The head of a reception robot is a ball of 388 mm across, parted in the vertical plane through its centre; design the rear half. All positions count from the ball's centre. The front half has the same outline, and a hoop inside it will be made to fit within your part and line up the seam. An M4 stud passes through the seam at the crown. Two M4 screws enter from behind, 21° below level and 6° to either side of the middle. Below, a neck collar 270 mm across ends 91 mm under the centre; the head turns over it and must hide its top edge by at least 10 mm, yet stay clear of the body's deck at 130 mm. It carries only itself and a visitor's touch. Thirty a year, painted.

This is a large, light cover with one good side, needed 30 times a year. Thermoformed ABS suits that: a one-sided mould is cheap, and the sheet takes paint.

Parted at its widest plane, the half ball narrows all the way back and leaves the mould without undercuts. Drawing a flat disc into a half ball doubles its area, so a sheet of about 5 mm ends near the wall of 2.5 mm; the wall's real thickness needs checking on the first pieces.

The lower edge is trimmed 104 mm under the centre. It hides 13 mm of the collar and stays 26 mm above the deck. The seam edge is trimmed 0.1 mm short of the middle, so that the two halves don't fight. Two holes of 4.5 mm take the rear screws, and half of a 5 mm hole at the crown clears the stud.

The part in build123d (millimetres):

```python
"""Head back."""

from build123d import *

SEAM_GAP = 0.2
HEAD_R = 194
HEAD_RIM = -104
HEAD_WALL = 2.5
LUG_INSERTS = (21, 6)
CLEAR = {2: 2.4, 3: 3.4, 4: 4.5, 5: 5.5, 6: 6.6, 8: 9}  # ISO 273
DOWN = (Align.CENTER, Align.CENTER, Align.MAX)
CUT = Mode.SUBTRACT


def drill(places, d, depth):
    """Holes that go down from each place, in the piece that is being built."""
    with Locations(*places):
        Cylinder(d / 2, depth, align=DOWN, mode=CUT)


HEAD_IN = HEAD_R - HEAD_WALL
CROWN = Pos(0, 0, HEAD_R + 1)  # the M4 stud passes through the seam
LUG_WAYS = [Rot(0, 0, side * LUG_INSERTS[1]) * Rot(-90 - LUG_INSERTS[0], 0, 0) for side in (-1, 1)]


def ball(radius):
    return Solid.make_sphere(radius).rotate(Axis.Z, 90)


with BuildPart() as p:
    add(ball(HEAD_R).rotate(Axis.Z, 180))
    add(ball(HEAD_IN).rotate(Axis.Z, 180), mode=CUT)
    split(bisect_by=Plane.XZ.offset(-SEAM_GAP / 2), keep=Keep.BOTTOM)
    split(bisect_by=Plane.XY.offset(HEAD_RIM))
    drill([CROWN], 5, 6)
    drill([way * Pos(0, 0, HEAD_R + 1) for way in LUG_WAYS], CLEAR[4], 6)

result = p.part
```
